Two small diaphragm pumps in a floor robot would make the chassis hum if they touched it. Each needs a soft mount that holds it upright without fasteners. With two per robot, that makes 600,000 a year.

Datum: z = 0 at the floor of the chassis cup.
- Cup: round, 12 mm deep, 20.3 mm in diameter at its rim, narrowing by 1° a side toward the floor.
- Pump: a smooth cylinder 17 mm in diameter and 42 mm long, 30 g. Its base must stand at z = 6 to meet its hoses.
- The pump's wires need its side free above z = 18.
- Both joints are pushed together by hand and must hold when the robot is carried or turned over.
- Water may drip here.

Friction alone has to hold the pump, so the mount is a sleeve squeezed on both sides. Silicone grips, stays soft and does not mind water. It is pressed from a weighed charge in a simple two-part mould.

Outside, the sleeve is 20.4 mm in diameter and has the cup's own 1° taper. It goes in easily and tightens by 0.1 mm over its full depth. Inside, a 16.5 mm bore stretches by 0.5 mm over the pump and holds it from z = 6 to 16. The top 4 mm stand above the cup, so the pump cannot touch the rim, and end below the wires.

Under the pump the bore narrows to 13 mm. This leaves a ledge 1.75 mm wide that sets the pump's height. The ring below it is 6 mm tall and keeps 6 mm of rubber between the pump's base and the chassis. Round the pump's side the squeezed wall is only about 1.6 mm thick, so most hum will pass there. How much hum remains has to be tested.

The air under the pump needs a way out. The cup's floor is closed, and from the rim down the squeezed rubber seals: in a plain bore, 2.1 cm³ of air is pressed into 0.8 cm³, which is 1.6 bar over the pump's 227 mm², or up to about 36 N that can lift it off its ledge. So the bore has a groove 4 mm wide and 1 mm deep, from the top down to the ledge.

The pump takes up 0.25 mm of the groove's depth, which leaves 3 mm². The wall beside it is squeezed by 0.3 mm and swells into it: if the nearest 3 mm on each side all went that way, they would fill 1.8 mm². A groove 2 mm wide has only 1.5 mm² and could close. The groove leaves at least 0.6 mm of wall and costs about 8% of the grip on the pump. A drip can run down it as far as the ledge.

The model, in CadQuery:

```python
"""Pump boot."""

import math
import cadquery as cq

DRAFT = 1.0
PUMP_D = 17

radius = (PUMP_D + 3.4) / 2
foot_radius = radius - 12 * math.tan(math.radians(DRAFT))

boot = (
    cq.Workplane("XZ")
    .polyline([(0, 0), (foot_radius, 0), (radius, 12), (radius, 16), (0, 16)])
    .close()
    .revolve(360, (0, 0, 0), (0, 1, 0))
    .faces(">Z")
    .workplane(origin=(0, 0, 16))
    .cboreHole(PUMP_D - 4, PUMP_D - 0.5, 10)
)

# groove that lets out the air under the pump
groove = cq.Workplane("XY", origin=(PUMP_D / 2 - 1.5, 0, 6)).box(2.25, 4, 10, centered=(False, True, False))

result = boot.cut(groove)
```
